Two hundred a year: a cover for the bent elbow of a robot figure, one part for both arms.

Datum: the point where the upright upper arm's axis meets the level forearm's axis. The upper arm's shell ends 32 mm above it, 29 mm in radius, with a spigot of 27.4 mm radius reaching 5 mm lower. The forearm's round shell, 28 mm in radius, begins 15 mm ahead; its top is cut back round the spigot, 0.3 mm clear of it.

Inside is a steel frame, already fitted when the cover goes on. A 20 mm square tube comes down to 22 mm below the datum. A 6 mm plate lies against its side toward the body, as low as the tube, and runs forward into the forearm. In the right arm a 5 mm cable also comes down on the plate's body side, centred 20.5 mm from the upper arm's axis, and turns into the forearm; it has a plug at each end and is drawn through later. The cover must go on from behind and then up onto the spigot, before the forearm.

It carries no load but knocks from chair backs, and must come off for repair. Indoors, wiped clean, red like the sleeves.

The cover is a thin rounded shell with openings on two sides, in modest numbers, so it is printed in PA12 with a 1.6 mm wall in the ball, which thickens to 2.8 mm at the foot of the neck's bore.

The frame sets its size. The lowest corner of tube and plate lies √(22² + 16² + 10²) = 29 mm from the datum. A ball of 32 mm radius has 30.4 mm inside, so it clears that corner by 1.4 mm. Above, the ball runs smoothly into a 29.5 mm neck that meets the upper arm. Its bore is 27.55 mm in radius and 6 mm deep, with 0.15 mm round the spigot for silicone adhesive, which peels off for repair.

The front is cut away with a 28.5 mm radius from 15 mm ahead, where the forearm begins. Above that opening a 34 mm slot runs up through the neck's front edge. Without it the closed ring could not pass the steel from behind. The slot is centred and wide enough for the plate on either side, so one part serves both arms. The right arm's cable lies just outside the slot's 17 mm half-width, so its forearm end is unplugged and freed before that cover comes off.

Once the forearm is on, the slot would stay open above it: 4 mm high in the middle and 10 mm at its edges, where nearly 5 mm lies below the spigot and leads into the arm. That joint couldn't be wiped clean, so it is filled flush with red silicone when the forearm is bonded on. Before the forearm goes on, a strip of thin aluminium tape, 36 mm long and 10 mm wide, is stuck across the spigot's front in the slot. It hangs 6 mm below the spigot, behind the forearm's edge, and keeps the silicone from sinking into the arm. For repair the filling is cut out before the forearm comes off.

The part in FreeCAD (millimetres):

```python
"""Elbow."""

import math

import FreeCAD as App
import Part
from FreeCAD import Vector

GLUE = 0.15
SKIN = 1.6  # wall of the printed shells
ELBOW_Z = 859
ARM_LOW_R = 29
ARM_LOW_Z = 891
SPIGOT = 6
ELBOW_R, FOREARM_Y = 32, -15
FOREARM_ROWS = [(-FOREARM_Y, 0, 28, 28), (60, 2, 27, 26), (110, 8, 24, 24), (160, 16, 20, 22), (200, 20, 17, 21)]
TUBE = 20
BAR_T = 6


def quarter_arc(r):
    """The lower quarter of a circle about the origin, from the z axis out to z = 0."""
    c = r * math.sqrt(0.5)
    return Part.Arc(Vector(0, 0, -r), Vector(0, c, -c), Vector(0, r, 0)).toShape()


def tangent_arc(r, y, z):
    """An arc that leaves (r, 0) straight up and ends at (y, z)."""
    radius = ((r - y) ** 2 + z**2) / (2 * (r - y))
    half = math.asin(z / radius) / 2
    middle = Vector(0, r - radius + radius * math.cos(half), radius * math.sin(half))
    return Part.Arc(Vector(0, r, 0), middle, Vector(0, y, z)).toShape()


top, bore = ARM_LOW_Z - ELBOW_Z, ARM_LOW_R - SKIN + GLUE
rim = [Vector(0, ARM_LOW_R + 0.5, top), Vector(0, bore, top), Vector(0, bore, top - SPIGOT)]
profile = Part.Wire([
    quarter_arc(ELBOW_R),
    tangent_arc(ELBOW_R, ARM_LOW_R + 0.5, top),
    Part.LineSegment(rim[0], rim[1]).toShape(),
    Part.LineSegment(rim[1], rim[2]).toShape(),
    tangent_arc(ELBOW_R - SKIN, bore, top - SPIGOT),
    quarter_arc(ELBOW_R - SKIN),
    Part.LineSegment(Vector(0, 0, -(ELBOW_R - SKIN)), Vector(0, 0, -ELBOW_R)).toShape(),
])
elbow = Part.Face(profile).revolve(Vector(0, 0, 0), Vector(0, 0, 1), 360)

forearm = Part.makeCylinder(FOREARM_ROWS[0][2] + 0.5, ELBOW_R, Vector(0, FOREARM_Y, 0), Vector(0, -1, 0))
elbow = elbow.cut(forearm)

# slot that passes the frame; filled with silicone once the forearm is on
slot_w, slot_d = TUBE + 2 * BAR_T + 2, 2 * (ELBOW_R + FOREARM_Y)
slot = Part.makeBox(slot_w, slot_d, ELBOW_R, Vector(-slot_w / 2, -ELBOW_R - slot_d / 2, ELBOW_R / 2))
elbow = elbow.cut(slot).removeSplitter()

result = elbow
Part.show(result)
```
